- Needed: 5,000 a year, for a garden planter with a roof and a hand winch.
- The part carries one end of the roof and one end of the winch's axle. Heights are from the ground.
- Below, it joins a post 30 mm wide and 18 mm thick, whose 9 mm tongue covers its outer side from 415 to 465 mm. Two M6 bolts cross there, at 429 and 451 mm.
- The axle's 12.7 mm journal turns in it at 639 mm, on the centre line. It runs dry, glazed and sometimes damp.
- The roof's cross tie drops over its top. A housing in the tie takes the outer 6 mm of the post. It is 30 mm wide at 714 mm, narrows by 7° on each side, and is open at its top, 754 mm. Two 3 mm wood screws enter from outside at 726 and 742 mm, 14 mm deep.
- Worst load: 50 N on the roof's edge, 195 mm to the front or rear.

What locates this end of the roof and of the axle is on this piece, so lap, bearing, taper and screw pilots are routed in one set-up from the same zero. The blank is 30 × 18 mm spruce strip, 343 mm long.

- **Top:** tapered by 7° a side from 714 mm up, to match the housing. The roof wedges tight and centres itself. The post ends at 758 mm, 4 mm above the open housing, so its end never holds the roof off the taper.
- **Bearing:** a plain 13.5 mm hole. The 0.8 mm of play leaves room for glaze and swelling. There are 8.2 mm of wood on each side.
- **Lap:** the outer half is cut away over 50 mm.
- **Stress:** the roof load gives 50 × 195 = 9,750 N·mm. That is 4 MPa across the bearing hole, and 7.3 MPa in the 9 mm tongue at a bolt hole if it took everything.
- **Pilots:** 2 mm for the 3 mm screws, against splitting.

The model, in OpenSCAD:

```openscad
/*
Left upper post. The origin is in the middle of the lap, 440 mm above the ground, with z up.

side: -1, since the outer face looks towards -X. Changing it does not give the right post.
*/

$fn = 96;

BOLT_HOLE = 6.6;
PILOT = 2;
SCREW_L = 25;
POST_T = 18;
POST_W = 30;
POST_TOP = 758;
POST_TAPER = 7;
LAP_Z = 440;
LAP_L = 50;
LAP_BOLTS = [-11, 11];
GABLE_T = 12;
TIE_Z = 734;
TIE_W = 40;
TIE_SCREWS = [-8, 8];
TIE_SINK = 1;
TIE_FOOT = TIE_Z - TIE_W / 2;
AXLE_Z = 639;
BEARING_D = 13.5;

UPPER_POST_ENDS = [-LAP_L / 2, POST_TOP - LAP_Z];
TIE_PILOT_DEPTH = SCREW_L + TIE_SINK - GABLE_T;

side = -1;

bottom = UPPER_POST_ENDS[0];
top = UPPER_POST_ENDS[1];
taper_z = TIE_FOOT - LAP_Z;
top_y = POST_W / 2 - (top - taper_z) * tan(POST_TAPER);
pilot_tip = TIE_PILOT_DEPTH + PILOT / 2 / tan(59);

eps = 0.01;

// length of post, tapered above the foot of the tie
module post() {
    rotate([90, 0, 90])
        linear_extrude(POST_T, center = true)
            polygon([
                [-POST_W / 2, bottom],
                [POST_W / 2, bottom],
                [POST_W / 2, taper_z],
                [top_y, top],
                [-top_y, top],
                [-POST_W / 2, taper_z],
            ]);
}

module cross_hole(d) {
    rotate([0, 90, 0])
        cylinder(h = POST_T + 2 * eps, d = d, center = true);
}

module pilot() {
    rotate([0, -side * 90, 0])
        rotate_extrude()
            polygon([
                [0, -eps],
                [PILOT / 2, -eps],
                [PILOT / 2, TIE_PILOT_DEPTH],
                [0, pilot_tip],
            ]);
}

difference() {
    post();

    // one side of the lap cut away
    translate([side * (POST_T / 2 + eps) / 2, 0, -eps / 2])
        cube([POST_T / 2 + eps, POST_W + 2 * eps, LAP_L + eps], center = true);

    // lap bolts and axle bearing
    for (z = LAP_BOLTS)
        translate([0, 0, z])
            cross_hole(BOLT_HOLE);
    translate([0, 0, AXLE_Z - LAP_Z])
        cross_hole(BEARING_D);

    // tie pilots, with drill points
    for (z = TIE_SCREWS)
        translate([side * POST_T / 2, 0, TIE_Z + z - LAP_Z])
            pilot();
}
```
